The rotor of this stepper motor has four iron cores, each a 12.5 mm stack of sheets. Two are north and two south, with ring magnets of 32.5 × 13.2 mm glued between them. Each core has 24 of these sheets and one end sheet, which is pierced where the others are dimpled, so that no peg stands out of the core.

The sheet must:
- run in a 35 mm stator bore whose teeth have a 7.2° pitch, with as small a gap as can be kept, about 0.07 mm a side;
- sit on a round shaft of 13.023 to 13.034 mm and pass on 0.42 N m a core without slipping;
- let the press hold each core at a set angle, since south cores stand half a tooth from north ones;
- serve north and south cores alike;
- lock to the next sheet before assembly.

The yearly need is 1.92 million.

One stamping in 0.5 mm M400-50A serves all four cores. It has 50 teeth, so a quarter turn is twelve and a half teeth: a core turned by 90° lies half a tooth from its neighbour, and no second tooth pattern is needed.

The outside is 34.86 mm, which gives the 0.07 mm gap. The spaces between teeth are 1.4 mm wide and 1 mm deep, with round floors, and leave teeth about 0.8 mm wide.

The bore is a plain 13 H7 circle. It is 0.005 to 0.034 mm tight on the shaft, and the press fit alone carries the torque. As a round bore gives no angle, two 2.5 mm holes on an 11.5 mm radius take dowels in the press. Five half-sheared dimples on the same radius lock the sheets together; the nearest is 1.5 mm from a dowel hole, edge to edge.

The model, in FreeCAD:

```python
"""Rotor sheet."""

import math

import FreeCAD as App
import Part
from FreeCAD import Vector

SHEET_T = 0.5
BORE_D, AIR_GAP = 35, 0.07
ROTOR_TEETH = 50
GAP_W, GAP_H = 1.4, 1  # between two teeth
DIMPLE_D, DIMPLE_H, DIMPLE_GRIP = 1.6, 0.25, 0.02  # interlocks
ROTOR_D = BORE_D - 2 * AIR_GAP
ROTOR_BORE_D = 13
ROTOR_DIMPLES = 5
ROTOR_DIMPLE_R = 11.5
CLOCK_HOLE_D, CLOCK_HOLE_ANGLE = 2.5, 18  # two holes through each core, for the dowels of the ram that presses it on


def turned(x, y, angle):
    c, s = math.cos(math.radians(angle)), math.sin(math.radians(angle))
    return x * c - y * s, x * s + y * c


ROTOR_DIMPLE_AT = [turned(ROTOR_DIMPLE_R, 0, k * 360 / ROTOR_DIMPLES) for k in range(ROTOR_DIMPLES)]
CLOCK_HOLES = [turned(ROTOR_DIMPLE_R, 0, CLOCK_HOLE_ANGLE + a) for a in (0, 180)]


def rotor_section():
    r, g = ROTOR_D / 2, GAP_W / 2
    rim_x = math.sqrt(r**2 - g**2)  # where the sides of a gap meet the rim
    floor_x = r - GAP_H  # deepest point of the round gap floor
    pitch = 360 / ROTOR_TEETH
    edges = []
    for k in range(ROTOR_TEETH):
        a = k * pitch
        p1, p2, p3, p4, p5 = [
            Vector(*turned(x, y, a), 0)
            for x, y in ((rim_x, -g), (floor_x + g, -g), (floor_x, 0), (floor_x + g, g), (rim_x, g))
        ]
        tip = Vector(*turned(r, 0, a + pitch / 2), 0)
        p6 = Vector(*turned(rim_x, -g, a + pitch), 0)
        edges += [
            Part.LineSegment(p1, p2).toShape(),
            Part.Arc(p2, p3, p4).toShape(),
            Part.LineSegment(p4, p5).toShape(),
            Part.Arc(p5, tip, p6).toShape(),
        ]
    return Part.Face(Part.Wire(edges))


sheet = rotor_section().extrude(Vector(0, 0, SHEET_T))
holes = [Part.makeCylinder(ROTOR_BORE_D / 2, SHEET_T + 2, Vector(0, 0, -1))]
holes += [Part.makeCylinder(CLOCK_HOLE_D / 2, SHEET_T + 2, Vector(x, y, -1)) for x, y in CLOCK_HOLES]
sheet = sheet.cut(holes)

dimples = ROTOR_DIMPLE_AT
sheet = sheet.fuse([Part.makeCylinder(DIMPLE_D / 2, DIMPLE_H, Vector(x, y, SHEET_T)) for x, y in dimples])
sheet = sheet.cut([Part.makeCylinder((DIMPLE_D - DIMPLE_GRIP) / 2, DIMPLE_H, Vector(x, y, 0)) for x, y in dimples])

result = sheet.removeSplitter()
Part.show(result)
```
